A small vibrating toy stands partly on its two rear legs, one on each side, which makes 600,000 a year. Take the datum where the axis of the leg's upright hole meets the body's rim. Three flats in the hole touch a 0.64 mm circle and must grip the leg as soon as it is pushed up from below. At the hole's foot the leg hooks under a saddle of 1.05 mm radius, centred 1.4 mm out and 4.5 mm down, and leaves through a notch 0.75 mm wide. It meets the floor 27.6 mm out and 14.3 mm down. A solar panel lies 0.5 mm above the rim over the leg's first 18 mm and must not be touched. In the worst landing one leg takes 0.32 N upwards at the floor, up to 10,000 times a minute, on a dry, smooth table.

At the hip the load bends the leg with 0.32 × 27.6 = 8.8 N·mm. In 0.7 mm wire that is 262 MPa, which stainless spring steel stands, and the same wire is 0.06 mm tight in the hole's flats. A wire former bends it from the coil.

All three bends lie in one plane, so left and right are the same piece. Their radius is 1.4 mm, twice the wire, which is as tight as it goes and also fits the saddle. About 4 mm of straight root stays in the hole.

The 16.5 mm thigh rises 21 degrees, and its knee passes 1 mm under the panel. At 27 degrees it would hit it. The 18.3 mm shin comes down to a rounded heel, and the 3 mm foot turns up from there, so the cut end stays more than 1 mm off the table and can't dig in.

The model, in CadQuery:

```python
"""Rear leg. The origin is the hip, where the centre lines of root and thigh cross, 6.5 mm below the brief's datum; +X points out and +Z up."""

import math

import cadquery as cq

LEG_D = 0.7
LEG_BEND_R = 2 * LEG_D  # the tightest bend that spring wire takes
LEG_ROOT = 6
REAR_LEG = (16.5, 18.3, 3, 21, 70, 85)


def leg_points(thigh, shin, foot, rise, knee, ankle):
    """Root, hip, knee, ankle and toe of a leg in its own plane, with the hip at the origin."""
    points = [cq.Vector(0, 0, LEG_ROOT), cq.Vector(0, 0, 0)]
    for length, angle in ((thigh, rise), (shin, rise - knee), (foot, rise - knee + ankle)):
        a = math.radians(angle)
        points.append(points[-1] + cq.Vector(length * math.cos(a), 0, length * math.sin(a)))
    return points


sizes = REAR_LEG

path = cq.Wire.makePolygon(leg_points(*sizes)).fillet(LEG_BEND_R)

result = cq.Workplane("XY", origin=(0, 0, LEG_ROOT)).circle(LEG_D / 2).sweep(path)
```
